We need the upper plate of a spraying drone's centre frame; its twin lies 50 mm below. Positions are (x, y) in mm from the centre.
- Arm clamps every 60° from +x: M4 25 either side of the arm's line, at radius 100 and 162 on the x axis, 170 and 232 elsewhere; a 5 mm pin on the line at the inner radius.
- Wall tabs, 12 x 1: (±176.5, ±110) along y, (±55, ±233.5) along x.
- Engine posts: M6 at (±72, ±100), carrying 10 kg at 3 g.
- Covers, screwed from above: M3 at (±181, ±55/±140), (±165, ±198), (±70, ±238).
- Avionics bridge: M3 at (±18, ±90).
- A hexagonal board, 157 across corners, passes the middle.
- M5 screws below, heads 8.5, on 22 squares round (±158, ±170), are fitted from above.
- Leads: 30 mm grommet at (-125, 108); others near (128, ±70).

Each arm lifts 190 N at radius 1,000. Yearly: 120.

Thrust bends the arms upward, so this plate is squeezed: 190 N x 900 mm over 52 mm between the plates' middles is 3.3 kN. I use 2 mm 7075-T6, cut by laser and anodised.

The middle opening is 160 mm, which just passes the board's 157 mm corners. It still leaves 21 mm of metal to the nearest clamp bolts, so the force can flow round it. But thin sheet buckles before it yields, and that is still open. All six arms together press inward with about 20 N per mm round a circle of 150 mm radius, the mean of the inner bolts. A whole 2 mm disc of that size buckles at 10 N/mm if its edge can tilt and at 35 N/mm if it can't; the clamps come between, and the opening weakens it. So pull the first frame up by all six arms with 285 N each, 1.5 times the thrust, before it flies; if this plate bows, it must be 3 mm. The engine adds little: 10 kg at 3 g is 294 N, or 74 N a post.

Holes of 10 mm let the M5 screws and their key down to the lower plate. Covers and bridge screw into self-clinching M3 nuts in 4.2 mm holes, since their underside can't be reached later. I use the precipitation-hardened stainless kind for hard sheet: 7075-T6 has about 150 HB, and common stainless ones clinch only up to about 125 HB. There are four 50 mm holes; the two on the +x side pass leads, which would chafe on the bare edge, so I line both with a rubber edging strip for 2 mm sheet. It may cover at most 4 mm of the plate, since the bus hub stands 5 mm from the hole at (128, -66). The outline is an octagon of 372 x 486 mm with 14 mm corners. The arms' pin holes are drilled in a jig, for a tight fit.

The model, in CadQuery, is still 2 mm thick; nuts and edging strips are bought, and not drawn in it:

```python
"""Top plate."""

import math
import cadquery as cq

ARMS = range(6)
ARM_STEP = 60
ARM_Z = 810
BODY_X, BODY_Y, BODY_CORNER = 186, 243, 259
PLATE_T = 2
DECK_GAP = 50
FLOOR_Z = ARM_Z - DECK_GAP / 2 - PLATE_T
WALL_INSET = 9
WALL_T = 1
TAB_W, END_TAB_Y, SIDE_TAB_X = 12, 110, 55
CLAMP_L = 74
CLAMP_T = 12
CLAMP_BOLT_Y = 25
CLAMP_END_R, CLAMP_CORNER_R = 94, 164  # where the clamps begin
ROOT_PIN_D = 5
DECK_OPENING = 160  # the distribution board passes it
CLINCH = {3: (4.2, 6.3, 1.5), 4: (5.4, 7.9, 2)}  # self-clinching nuts: hole, across, high
CLINCH_D = CLINCH[3][0]
COVER_WAY = (-125, 108)
WAY_D = 30
COVER_SCREWS = [(sx * x, sy * y) for sx in (1, -1) for sy in (1, -1) for x, y in ((BODY_X - 5, 55), (BODY_X - 5, 140), (165, 198), (70, BODY_Y - 5))]
BRIDGE_SCREWS = [(x, y) for x in (-18, 18) for y in (-90, 90)]
LEG_X = 158
SKID_Y = 447
LEG_SPLAY = 20
FOAM_D = 44
SKID_Z = FOAM_D / 2
SOCKET_SCREW = 11
SPLAY = math.radians(LEG_SPLAY)
LEG_TOP_Y = SKID_Y - (FLOOR_Z - SKID_Z) * math.tan(SPLAY)
POSTS = [(x, y) for x in (-72, 72) for y in (-100, 100)]
CLEAR = {2.5: 2.9, 3: 3.4, 4: 4.5, 5: 5.5, 6: 6.6, 8: 9}
SIDES = (1, -1)


def polar(r, angle):
    return r * math.cos(math.radians(angle)), r * math.sin(math.radians(angle))


def on_arm(k, r, y=0):
    c, s = polar(1, ARM_STEP * k)
    return r * c - y * s, r * s + y * c


def octagon():
    x, y, corner = BODY_X, BODY_Y, BODY_CORNER
    c, s = polar(1, ARM_STEP)
    quarter = [(x, (corner - x * c) / s), ((corner - y * s) / c, y)]
    half = quarter + [(-u, v) for u, v in quarter[::-1]]
    return half + [(-u, -v) for u, v in half]


CLAMPS = [(k, CLAMP_CORNER_R if k % 3 else CLAMP_END_R) for k in ARMS]
CLAMP_BOLTS_ALONG = (CLAMP_T / 2, CLAMP_L - CLAMP_T / 2)
CLAMP_BOLTS = [on_arm(k, r + along, s * CLAMP_BOLT_Y) for k, r in CLAMPS for along in CLAMP_BOLTS_ALONG for s in SIDES]
ROOT_PINS = [on_arm(k, r + CLAMP_BOLTS_ALONG[0]) for k, r in CLAMPS]
CORNERS = [(sx, sy) for sy in SIDES for sx in SIDES]
SOCKET_SCREWS = [(sx * LEG_X + u * SOCKET_SCREW, sy * LEG_TOP_Y + v * SOCKET_SCREW) for sx, sy in CORNERS for u, v in CORNERS]


def frame_plate():
    """What both plates have: the outline, the clamps' bolt holes, and the slots for the walls' tabs."""
    middle = WALL_INSET + WALL_T / 2
    return (
        cq.Workplane("XY")
        .polyline(octagon())
        .close()
        .extrude(PLATE_T)
        .edges("|Z")
        .fillet(14)
        .faces(">Z")
        .workplane(origin=(0, 0, PLATE_T))
        .pushPoints(CLAMP_BOLTS)
        .hole(CLEAR[4])
        .rarray(2 * (BODY_X - middle), 2 * END_TAB_Y, 2, 2)
        .rect(2, TAB_W + 0.8)
        .cutThruAll()
        .rarray(2 * SIDE_TAB_X, 2 * (BODY_Y - middle), 2, 2)
        .rect(TAB_W + 0.8, 2)
        .cutThruAll()
    )


result = (
    frame_plate()
    .faces(">Z")
    .workplane(origin=(0, 0, PLATE_T))
    .pushPoints(SOCKET_SCREWS)
    .hole(10)  # driver holes
    .pushPoints(COVER_SCREWS + BRIDGE_SCREWS)
    .hole(CLINCH_D)
    .pushPoints([(0, 0)])
    .hole(DECK_OPENING)
    .pushPoints(POSTS)
    .hole(CLEAR[6])
    .pushPoints([COVER_WAY])
    .hole(WAY_D)
    .pushPoints([(0, -165), (-128, -72), (128, -66), (128, 72)])  # the two at +x pass leads and get rubber edging strips
    .hole(50)
    .pushPoints(ROOT_PINS)
    .hole(ROOT_PIN_D)
)
```
